- Anchors a wrist-driven gripping hand to the forearm, and holds the fixed end of the rod that works its fingers.
- Datum: the wrist axis, with x toward the elbow, y across and z out of the back of the forearm.
- Hand plate: two flat arm ends, 5 mm thick and 10 mm in radius, centred at y = ±52. They turn about the datum axis, 4° up to 20° down.
- Rod: an eye 5 mm thick and 8 mm in radius, pinned at x = 1, z = 56.5 on the centre plane. The rod leads forward.
- Pins: the product's common M8 bolt, 21.6 mm under the head with its last 10 mm threaded, and a 4 mm nut.
- Wearer: wrist up to 70 mm wide; the back of the forearm lies about 25 mm above the axis. Go no further than x = 150.
- Two tapes, 22 × 1.5 mm, hold it on.
- The rod pulls forward with 47 N in a hard squeeze and 113 N at most.
- 20 a year, worn indoors against skin or sleeve.

The load is a 113 N pull, 56.5 mm above the hinge, and it has to reach a soft forearm. A saddle about 8 mm thick spreads it over a length that ends at x = 125.

Each pin sits in a fork about 17 mm wide with a 5.6 mm gap, so a 5 mm tongue turns freely and the bolt is in double shear. The second cheek carries the thread. At the wrist this leaves 79 mm between the bolts' ends, enough for a 70 mm wrist.

The horn is as wide as its fork, with a 4 mm pocket in each side that leaves a 9 mm web. Slots of 30 × 3 mm let the 22 mm tapes lie askew on a tapering arm. The saddle's lower edges are rounded; the slots' mouths are square and need easing by hand.

I print it in PLA, the way up it is worn, on supports. The wings to the wrist forks carry the whole force, so it gets a thick skin. The pin holes are then drilled and the threads chased.

CAD program (CadQuery, mm):

```python
"""Forearm brace. The origin is on the wrist axis."""

import math
import cadquery as cq

HORN_PIVOT = (1, 56.5)  # from the wrist axis, on the brace
THREAD, PITCH = 8, 1.25  # M8, ISO form: printed with its piece and then chased clean
CORE = 6.9
NUT_FORM = (7.34, 30)  # pitch diameter and flank angle of every inside thread: M8-6H
PILOT_HOLE = 8.2  # steadies a bolt in its fork or in the hand plate, ahead of the thread
FORK = 17
FORK_GAP = 5.6  # free joints: the bolt's head only just seats
LEAD_IN = 0.5
EDGE = 0.8
BOLT_LENGTH, THREAD_LENGTH = 21.6, 10  # the plain shank reaches through the tongue into the second cheek
PILOT_END = BOLT_LENGTH - THREAD_LENGTH + 1  # under the head: a tapped hole's thread starts clear of the bolt's run-out
WRIST_TURN = 25
STRAP_SLOT, STRAP_GAP = 30, 3
BRACE_END = 125
SADDLE_TOP = (37.5, 24, 38)  # apex, slope, radius of the crown
SADDLE_UNDER = (28.6, 24, 32)
WING_UNDER = (18.3, 12, 32)  # flatter toward the ears
ROOF_HALF = 75  # these sections, before the saddle is trimmed to its plan
SADDLE_PLAN = [(23.5, 60, 0), (33.5, 29, 12), (72, 27.5, 40), (90, 19.5, 60), (BRACE_END, 13, 0)]  # x, half width, radius
SADDLE_NOSE = [(4.5, 4), (19.5, 25.3), (46, 34.5)]
SADDLE_EDGE, NOSE_EDGE = 3.5, 3
WRIST_Y = 52  # the middle of each wrist fork: an ear outside the hand plate's arm, and a cheek inside it
EAR_Y, EAR_T, EAR_R = WRIST_Y + FORK_GAP / 2, (FORK - FORK_GAP) / 2, 9.2
EAR_BOSS = 0.5  # round, under the bolt's head
WRIST_CHEEK = [(0, -EAR_R, 0), (7, -EAR_R, 12), (23, 8, 0), (23, 11, 0)]  # up to the wing
EAR = [(0, -EAR_R, 0), (15, -EAR_R, 3), (18, 0.5, 10), (25.3, 7.5, 3), (25.3, 11, 1), (9.5, 11, 3), (6.5, EAR_R, 3), (0, EAR_R, 0)]
HORN_R = 9
HORN_BACK = [(40, 54), (62, 31)]
HORN_THROAT = [(14.5, 41.5), (19.3, 22)]
HORN_SLOT = 12  # behind the pivot
HORN_POCKET = [(20.7, 61.3, 4.5), (38, 52.3, 40), (53.5, 37.5, 4), (20.5, 32, 4.5)]
POCKET_DEPTH = 4
BRACE_SLOTS = [(52, 13), (97, 8)]  # middle of each pair, and its distance from the centre line
CREST_X, CREST_SIZE, CREST_TOP = 75.5, (19, 8), 35
ARM_R = 10


def polar(a, r, angle):
    return a[0] + r * math.cos(math.radians(angle)), a[1] + r * math.sin(math.radians(angle))


def tan(degrees):
    return math.tan(math.radians(degrees))


def rounded(corners):
    """A face through corners (u, v, radius)."""
    outline = cq.Sketch().polygon([corner[:2] for corner in corners + corners[:1]])
    for u, v, radius in corners:
        if radius:
            outline = outline.vertices(cq.selectors.NearestToPointSelector((u, v, 0))).fillet(radius).reset()
    return outline


def both_sides(half):
    """Corners (x, half width, radius) and their mirror image about the x axis."""
    return half + [(x, -y, r) for x, y, r in reversed(half)]


def left_and_right(half):
    """Corners (y, z, radius) and their mirror image about the centre plane."""
    return half + [(-y, z, r) for y, z, r in reversed(half) if y]


def roof(apex, slope, crown):
    """Section of a gable with a round crown, wider than the brace."""
    return rounded(left_and_right([(0, apex, crown), (ROOF_HALF, apex - ROOF_HALF * tan(slope), 0), (ROOF_HALF, -2 * EAR_R, 0)]))


def rim(faces):
    """The edges round a patch of faces."""
    patch = faces.vals()
    return faces.newObject(
        [e for f in patch for e in f.Edges() if sum(e.isSame(o) for g in patch for o in g.Edges()) == 1]
    )


def cheeks(part, half):
    """The two flat faces at that distance from the centre plane."""
    return part.faces("|Y").filter(lambda f: abs(abs(f.Center().y) - half) < 0.01)


def fork_mouth(x, z, eye, gap, facing=180):
    """The lead-in round the nose of a fork whose cheeks have the radius eye."""
    inner, outer = (eye - LEAD_IN - 0.2, gap / 2 - 0.2), (eye + LEAD_IN, gap / 2 + 2 * LEAD_IN)
    return (
        cq.Workplane("XY")
        .polyline([inner, outer, (outer[0], -outer[1]), (inner[0], -inner[1])])
        .close()
        .revolve(160, (0, 0, 0), (0, 1, 0))
        .rotate((0, 0, 0), (0, 1, 0), -facing - 80)
        .translate((x, 0, z))
    )


def thread_groove():
    """One turn of the groove of a nut. It starts on +x at z = 0."""
    pitch_d, flank = NUT_FORM
    root, mouth = THREAD / 2 + 0.04, CORE / 2 - 0.04
    root_half = PITCH / 4 - abs(root - pitch_d / 2) * tan(flank)
    mouth_half = PITCH / 4 + abs(mouth - pitch_d / 2) * tan(flank)
    return (
        cq.Workplane("XZ")
        .polyline([(root, root_half), (mouth, mouth_half), (mouth, -mouth_half), (root, -root_half)])
        .close()
        .sweep(cq.Workplane(obj=cq.Wire.makeHelix(PITCH, PITCH, THREAD / 2)), isFrenet=True)
    )


def thread_turns(low, high):
    """The heights of a groove's turns that start between two heights, a whole number of pitches from 0."""
    return [k * PITCH for k in range(math.ceil(low / PITCH), math.floor(high / PITCH) + 1)]


def seat(pin, y, slot=0):
    """The place of a bolt whose head bears on the face at y of a pivot; slot is the angle at which it came to stand."""
    return (
        cq.Location((pin[0], y, pin[1]))
        * cq.Location((0, 0, 0), (1, 0, 0), -90 if y > 0 else 90)
        * cq.Location((0, 0, 0), (0, 0, 1), slot)
    )


def bolt_socket(mouth, floor):
    """The room for a bolt between two depths under its head: lead-in, pilot, thread and a pointed floor"""
    r, core, step = PILOT_HOLE / 2, CORE / 2, -PILOT_END
    socket = (
        cq.Workplane("XZ")
        .polyline([(0, 1 - mouth), (r + LEAD_IN + 1, 1 - mouth), (r, -mouth - LEAD_IN), (r, step),
                   (core, step + core - r), (core, -floor), (0, -floor - 0.3 * CORE)])
        .close()
        .revolve(360, (0, 0, 0), (0, 1, 0))
    )
    groove = thread_groove()
    for z in thread_turns(3 - floor, step):
        socket = socket.union(groove.translate((0, 0, z)))
    return socket


WRIST_SEATS = [seat((0, 0), side * (WRIST_Y + FORK / 2 + EAR_BOSS), WRIST_TURN) for side in (-1, 1)]
HORN_SEAT = seat(HORN_PIVOT, -FORK / 2)

saddle_room = cq.Workplane("YZ").placeSketch(roof(*SADDLE_UNDER)).extrude(BRACE_END)
wing_room = cq.Workplane("YZ").placeSketch(roof(*WING_UNDER)).extrude(BRACE_END)

top, nose, under = (polar(HORN_PIVOT, HORN_R, angle) for angle in (92, 180, 270))
horn = (
    cq.Workplane("XZ")
    .moveTo(*top)
    .threePointArc(nose, under)
    .threePointArc(*HORN_THROAT)
    .lineTo(HORN_BACK[1][0], HORN_THROAT[1][1])
    .lineTo(*HORN_BACK[1])
    .threePointArc(HORN_BACK[0], top)
    .close()
    .extrude(FORK / 2, both=True)
)
for offset in (FORK / 2, POCKET_DEPTH - FORK / 2):
    horn = horn.cut(
        cq.Workplane("XZ").workplane(offset=offset).placeSketch(rounded(HORN_POCKET)).extrude(-POCKET_DEPTH)
    )
horn = rim(cheeks(horn, FORK / 2)).fillet(EDGE)
horn = rim(cheeks(horn, FORK / 2 - POCKET_DEPTH)).fillet(EDGE)
horn = (
    horn.cut(
        cq.Workplane("XZ")
        .moveTo(HORN_PIVOT[0] + HORN_SLOT / 2 - HORN_R, HORN_PIVOT[1])
        .rect(HORN_SLOT + 2 * HORN_R, 4 * HORN_R)
        .extrude(FORK_GAP / 2, both=True)
    )
    .cut(fork_mouth(*HORN_PIVOT, HORN_R, FORK_GAP))
    .cut(saddle_room)
)

ear = cq.Workplane("XZ").placeSketch(rounded(EAR).circle(EAR_R).clean()).extrude(EAR_T / 2, both=True)
ear = rim(cheeks(ear, EAR_T / 2)).fillet(0.6)
ear = ear.union(cq.Workplane("XZ").workplane(offset=-EAR_T / 2).circle(EAR_R - EDGE).extrude(-EAR_BOSS))

# The inner cheek of a wrist fork puts the bolt in double shear and takes its thread and its nut
cheek = (
    cq.Workplane("XZ")
    .placeSketch(rounded(WRIST_CHEEK + EAR[-3:]).circle(EAR_R).clean())
    .extrude(EAR_T / 2, both=True)
)
cheek = rim(cheeks(cheek, EAR_T / 2)).fillet(1.2)

# Saddle: a shallow gable whose nose curves down to the ears
brace = (
    cq.Workplane("YZ")
    .placeSketch(roof(*SADDLE_TOP))
    .extrude(BRACE_END)
    .intersect(
        cq.Workplane("XY")
        .placeSketch(rounded(both_sides([(0, SADDLE_PLAN[0][1], 0), *SADDLE_PLAN])))
        .extrude(SADDLE_TOP[0], both=True)
    )
)
upper = brace.faces().filter(lambda f: f.normalAt().z > 0.5)
brace = rim(upper).filter(lambda e: SADDLE_PLAN[0][0] - 1 < e.Center().x < BRACE_END - 1).fillet(SADDLE_EDGE)
brace = brace.intersect(
    cq.Workplane("XZ")
    .moveTo(*SADDLE_NOSE[0])
    .threePointArc(*SADDLE_NOSE[1:])
    .lineTo(BRACE_END + 1, SADDLE_NOSE[2][1])
    .lineTo(BRACE_END + 1, SADDLE_NOSE[0][1])
    .close()
    .extrude(EAR_Y + EAR_T, both=True)
)
nose = brace.faces("%CYLINDER").filter(lambda f: abs(f.normalAt().y) < 1e-5 and f.normalAt().x < -0.1)
brace = rim(nose).filter(lambda e: e.Center().z > EAR_R).fillet(NOSE_EDGE)
brace = brace.cut(saddle_room).cut(wing_room)

# No sharp edge toward the skin
lower = brace.faces().filter(lambda f: f.normalAt().z < -0.5)
brace = rim(lower).filter(lambda e: abs(e.Center().y) < EAR_Y and e.Center().x < BRACE_END - 1).fillet(EDGE)
brace = brace.faces(">X").edges().fillet(0.7)

# Room for the ends of the hand plate's arms
brace = brace.cut(cq.Workplane("XZ").circle(ARM_R + EDGE).extrude(EAR_Y + 1, both=True))
for side, half in ((1, ear), (-1, cheek)):
    half = half.translate((0, WRIST_Y + side * (FORK - EAR_T) / 2, 0))
    brace = brace.union(half).union(half.mirror("XZ"))
brace = brace.union(horn)

# Low crest between the straps
brace = brace.union(
    cq.Workplane("XY", origin=(CREST_X, 0, CREST_TOP))
    .slot2D(*CREST_SIZE)
    .extrude(-SADDLE_EDGE)
    .faces(">Z")
    .edges()
    .fillet(EDGE)
)
brace = brace.cut(
    cq.Workplane("XY")
    .pushPoints([(x, side * y) for x, y in BRACE_SLOTS for side in (1, -1)])
    .rect(STRAP_SLOT, STRAP_GAP)
    .extrude(SADDLE_TOP[0])
    .edges("|Z")
    .fillet(1)
)

# The way of a bolt through a fork: plain in the first cheek, threaded right through the second
fork_bore = bolt_socket(0, FORK + EAR_BOSS + 4 * PITCH).val()
for place in (*WRIST_SEATS, HORN_SEAT):
    brace = brace.cut(cq.Workplane(obj=fork_bore.moved(place)))

result = brace
```
